This closes the underside of a chair's seat, so that no raw board or cover edge shows and no dust falls out. The datum is the column's axis, with y to the rear.

The seat board is 480 mm wide and runs from y = −236 to 203. Its front corners have a radius of 225 and its rear ones 125. The seat's cover is turned under it by 22 mm all round and stapled, in a rebate 23 mm wide and 1.65 mm deep that takes cover and staples flush; that raw edge must be hidden.

Steel brackets are then clamped against the board through this piece, with M8 screws passing through it at (±20, 172), (±20, 112), (±75, 75), (±75, −125), (±202.2, 33.3), (±204.1, −2.7) and (±145.2, 12.3). They must still sit flat and tight. It carries no load. 20,000 a year.

Because the brackets clamp through it, the piece must be thin and even: a single layer of black fabric, 0.5 mm thick, with no hem of its own.

Its outline follows the board's, 6 mm inside the edge. That makes it 468 mm wide, from y = −230 to 197, with corners of 219 and 119 mm. It stays out of sight from the side and still laps 16 mm over the cover's turned-under edge, which leaves room for staples through both.

Fourteen holes of 9 mm let the M8 screws through, so that no thread catches the cloth and winds it up. Outline and holes are cut in one stroke with a steel-rule die, which keeps the holes in register with each other and the outline. The die can't place them on the board, and they have only 0.5 mm to spare round a screw, so the cloth is laid over a few M8 studs, put into the board's nuts while it is stapled.

The model, in FreeCAD:

```python
"""Dust cloth."""

import math

import FreeCAD as App
import Part
from FreeCAD import Vector

STRAP_Y = (-125, 75)
STRAP_HOLES = 150
DUST_T, DUST_INSET = 0.5, 6  # the dust cloth laps over the cover's hem
SEAT_BOARD = (480, -236, 203, (225, 125))
SCREW_HOLE = 9
BACK_MOUNT = dict(at=(0, 268), foot_holes=[(-20, 96), (20, 96)], taps=[(-20, 156), (20, 156)])
WING_MOUNT = dict(at=(293, 20), turn=3, foot_holes=[(-18, 90), (18, 90), (0, 148)])
BACK_PLACE = App.Placement(Vector(*BACK_MOUNT["at"], 0), App.Rotation())
WING_PLACES = [App.Placement(Vector(side * WING_MOUNT["at"][0], WING_MOUNT["at"][1], 0),
                             App.Rotation(Vector(0, 0, 1), side * (WING_MOUNT["turn"] - 90)))
               for side in (1, -1)]
SEAT_HOLES = [tuple(place.multVec(Vector(x, -y, 0)))[:2]
              for place, mount in [(BACK_PLACE, BACK_MOUNT), *((p, WING_MOUNT) for p in WING_PLACES)] for x, y in mount["foot_holes"]]
SEAT_HOLES += [(x * STRAP_HOLES / 2, y) for y in STRAP_Y for x in (-1, 1)]
TAP_HOLES = [(x, BACK_MOUNT["at"][1] - y) for x, y in BACK_MOUNT["taps"]]  # their screws end in the back bracket; board and cloth clear the tips


def rounded(corners, thickness):
    """A plate through corners (x, y, radius)."""
    points = [Vector(x, y, 0) for x, y, _ in corners]
    body = Part.Face(Part.makePolygon(points + points[:1])).extrude(Vector(0, 0, thickness))
    for x, y, radius in corners:
        if radius:
            upright = [edge for edge in body.Edges
                       if all(math.hypot(v.X - x, v.Y - y) < 1e-6 for v in edge.Vertexes)]
            body = body.makeFillet(radius, upright)
    return body


def plate(outline, holes, diameter, thickness):
    drills = [Part.makeCylinder(diameter / 2, thickness, Vector(x, y, 0)) for x, y in holes]
    return rounded(outline, thickness).cut(drills)


def board_outline(board, inset=0):
    width, y0, y1, (r0, r1) = board
    x = width / 2 - inset
    return [(-x, y0 + inset, r0 - inset), (x, y0 + inset, r0 - inset), (x, y1 - inset, r1 - inset), (-x, y1 - inset, r1 - inset)]


DUST_CLOTH = (board_outline(SEAT_BOARD, DUST_INSET), SEAT_HOLES + TAP_HOLES, SCREW_HOLE, DUST_T)

result = plate(*DUST_CLOTH)
Part.show(result)
```
